Paint runs down the inside of a spray booth's steel side wall. Where the wall meets the sill below, it must be led away from the joint and into a pan.

Datum: the wall's inner face, and the top of the sill.

1. The pan's inner face is in line with the wall's. Its rim is 65 mm below the datum.
2. Drips must fall at least 30 mm inside the pan.
3. The booth's end walls are 1,776 mm apart, and the whole length must be covered.
4. At both ends, sloping plates carry drips on to the pan. They rise to 22 mm below the datum at the end walls and mustn't be touched.
5. No paint may creep behind the piece.
6. Output: 48 a year.

One bend is enough. A strip 25 mm high lies against the wall, and below it the sheet turns 45 degrees inward and down.

The bend starts 15 mm above the sill, so the joint stays behind the sloping part. The sloping part goes 35 mm in and 35 mm down. Drips leave it 35 mm inside the pan, 5 mm more than asked, and its edge ends 20 mm below the sill's top. That passes the sloping plates by about 2 mm; a longer slope at this angle would hit them.

It is S235 sheet, 2 mm thick, laser-cut and bent on a press brake. It is 1,774 mm long, which leaves a gap of 1 mm at each end. At the full 1,776 mm it would have no play to go in between the end walls. The upright strip is seal-welded to the wall along its length, and both ends are seal-welded to the end walls down to the sill's top. That closes the two gaps and keeps paint from getting behind the piece. Walls and piece are painted together. At 45 degrees, wet paint keeps moving and the surface can be scraped from inside.

The part in FreeCAD (millimetres):

```python
"""Drip lip."""

import FreeCAD as App
import Part
from FreeCAD import Vector
from math import cos, radians, sin, sqrt, tan

BEAM_Z = 700
BOOTH_END = 890
SHEET = 2
SILL_TOP = BEAM_Z + 60
PAN_LAP = 30


def bend_radius(t):
    return t if t < 6 else 1.5 * t


def setback(angle, t):
    return (bend_radius(t) + (t if angle > 0 else 0)) * tan(radians(abs(angle)) / 2)


def make_drip_lip():
    """Seal-welded along a side wall's inner face; it leads what runs down past the sill into the pan.
    Z is the height above the floor, with the sill's top at 760. The wall's inner face lies on y = -2, and -Y points into the booth."""
    x, z = BOOTH_END - SHEET - 1, SILL_TOP + 15  # 1 of play at each end wall, closed by the seal weld
    inner = bend_radius(SHEET)
    outer = inner + SHEET
    centre = Vector(-x, -SHEET - outer, z + setback(45, SHEET))

    def on_bend(radius, angle):
        a = radians(angle)
        return centre + Vector(0, radius * cos(a), -radius * sin(a))

    top_outer = Vector(-x, -SHEET, z + 25)
    top_inner = Vector(-x, -2 * SHEET, z + 25)
    reach = PAN_LAP + 5
    tip_outer = Vector(-x, -SHEET - reach, z - reach)
    tip_inner = tip_outer + Vector(0, -SHEET / sqrt(2), SHEET / sqrt(2))

    section = Part.Wire([
        Part.LineSegment(top_outer, on_bend(outer, 0)).toShape(),
        Part.Arc(on_bend(outer, 0), on_bend(outer, 22.5), on_bend(outer, 45)).toShape(),
        Part.LineSegment(on_bend(outer, 45), tip_outer).toShape(),
        Part.LineSegment(tip_outer, tip_inner).toShape(),
        Part.LineSegment(tip_inner, on_bend(inner, 45)).toShape(),
        Part.Arc(on_bend(inner, 45), on_bend(inner, 22.5), on_bend(inner, 0)).toShape(),
        Part.LineSegment(on_bend(inner, 0), top_inner).toShape(),
        Part.LineSegment(top_inner, top_outer).toShape(),
    ])
    return Part.Face(section).extrude(Vector(2 * x, 0, 0))


result = make_drip_lip()
Part.show(result)
```
